Two of these, 100 mm apart, hold a helicopter's carbon tail tube between the frame's side plates. 400 a year.

Take the tube's axis as datum. The tube is 40 mm outside. The plates' inner faces are 32 mm to either side, with 3.4 mm holes 18 above and 6 below the axis, and a 5.5 mm hole 27.5 below it for a key. A box of electronics stands on top: its rubber mounts have M3 studs, 6 long, 19 mm to each side, on a plane 24 above the axis.

The tube must slide while its drive belt is tensioned and then be gripped without tools inside the frame. During tensioning, two screws push on the front clamp's rear face with 150 N each, at 26.5 out and 7 up on one side, and at 26.5 out and 7 down on the other.

At peak rotor torque the tail pushes 36 N sideways, 1,224 mm behind the front clamp: up to 440 N on one clamp.

The upper half has to be a rigid frame member while the lower half flexes, so I put both in one milled piece of 6061, 12 mm thick.

The upper part is a solid bar, 64 mm wide, from 10 below to 24 above the axis. It fills the space between the plates, carries their M3 threads and those for the electronics, and gives the tensioning screws a flat face to push on.

Below it a 2.95 mm thick ring follows the tube to a 5.2 mm slit. It is thin enough to close on the tube when the screw is tightened. The two ears take an M4 screw 27.5 below the axis, clear in one and threaded in the other, in line with the plates' key holes. With that screw loose, the tube has to slide. A bore of 40 mm like the tube would leave no clearance, and the stiff bar surrounds 240° of it, so it wouldn't spring open. I therefore made the bore 40.1 mm; the ring still closes over that 0.1 mm.

Inside corners have a 2.6 mm radius for the cutter.

The part in build123d (millimetres):

```python
"""Boom clamp. The upper half is screwed between the plates; the slit lower half closes on the tube."""

from build123d import *

PITCH = {3: 0.5, 4: 0.7, 5: 0.8, 6: 1, 8: 1.25}
CLEAR = {3: 3.4, 4: 4.5, 5: 5.5, 6: 6.6}
SLIT = 5.2
BOOM_Z = 393
HALF = 32  # to the inside of a side plate
CLAMP_TOP = 417
CLAMP_T = 12
CLAMP_SCREWS = (18, -6)
PINCH_Z = 27.5
EAR = 10
BOOM_D = 40
RING_OD = 46
ISOLATOR_Y = 19
X = Vector(1, 0, 0)
Y = Vector(0, 1, 0)
ON_BASE = (Align.CENTER, Align.CENTER, Align.MIN)
SIDES = (-1, 1)


def aim(at, z_way, x_way=None):
    """The place at a point whose z axis, and x axis if it matters, point those ways."""
    z_way = Vector(z_way).normalized()
    x_way = Vector(x_way) if x_way is not None else (X if abs(z_way.X) < 0.9 else Y)
    return Plane(Vector(at), x_way - z_way * x_way.dot(z_way), z_way).location


def rod(at, way, d, length, mode=Mode.ADD):
    with Locations(aim(at, way)):
        Cylinder(d / 2, length, align=ON_BASE, mode=mode)


def hole(at, way, d, depth):
    rod(at, way, d, depth, Mode.SUBTRACT)


def tapped(at, way, d, depth):
    """A blind thread with its pilot hole."""
    hole(at, way, d, depth)
    hole(at, way, round(d - PITCH[d], 1), depth + 3 * PITCH[d])


def strip(x0, x1, y0, y1, mode=Mode.ADD):
    with Locations(((x0 + x1) / 2, (y0 + y1) / 2)):
        Rectangle(abs(x1 - x0), abs(y1 - y0), mode=mode)


def inside_corners(sketch):
    """The corners of a sketch that a milling cutter leaves round."""
    face, found = sketch.faces()[0], []
    for corner in face.vertices():
        at = Vector(corner)
        ways = [e.tangent_at(t) * (1 - 2 * t) for e in face.edges() for t in (0, 1) if (e.position_at(t) - at).length < 1e-5]
        between = ways[0] + ways[1]
        if between.length > 0.05 and not face.is_inside(at + between.normalized() * 0.05):
            found.append(corner)
    return found


def pinch(z):
    """The screw across a clamp's slit: clear in one ear, tapped in the other."""
    hole((0, -PINCH_Z, z), -X, CLEAR[4], EAR)
    hole((0, -PINCH_Z, z), X, 4, EAR)


top = CLAMP_TOP - BOOM_Z
with BuildPart() as clamp:
    with BuildSketch() as face:
        Circle(RING_OD / 2)
        strip(-EAR, EAR, -PINCH_Z - 9, 0)
        strip(-HALF, HALF, CLAMP_SCREWS[1] - 4, top)
        fillet(inside_corners(face), 2.6)
        Circle(BOOM_D / 2 + 0.05, mode=Mode.SUBTRACT)  # the tube slides while the pinch screw is loose
        strip(-SLIT / 2, SLIT / 2, -BOOM_D, 0, Mode.SUBTRACT)
    extrude(amount=CLAMP_T / 2, both=True)
    pinch(0)
    for s in SIDES:
        tapped((s * ISOLATOR_Y, top, 0), -Y, 3, 7)
        for y in CLAMP_SCREWS:
            tapped((s * HALF, y, 0), X * -s, 3, 7.5)

result = clamp.part
```
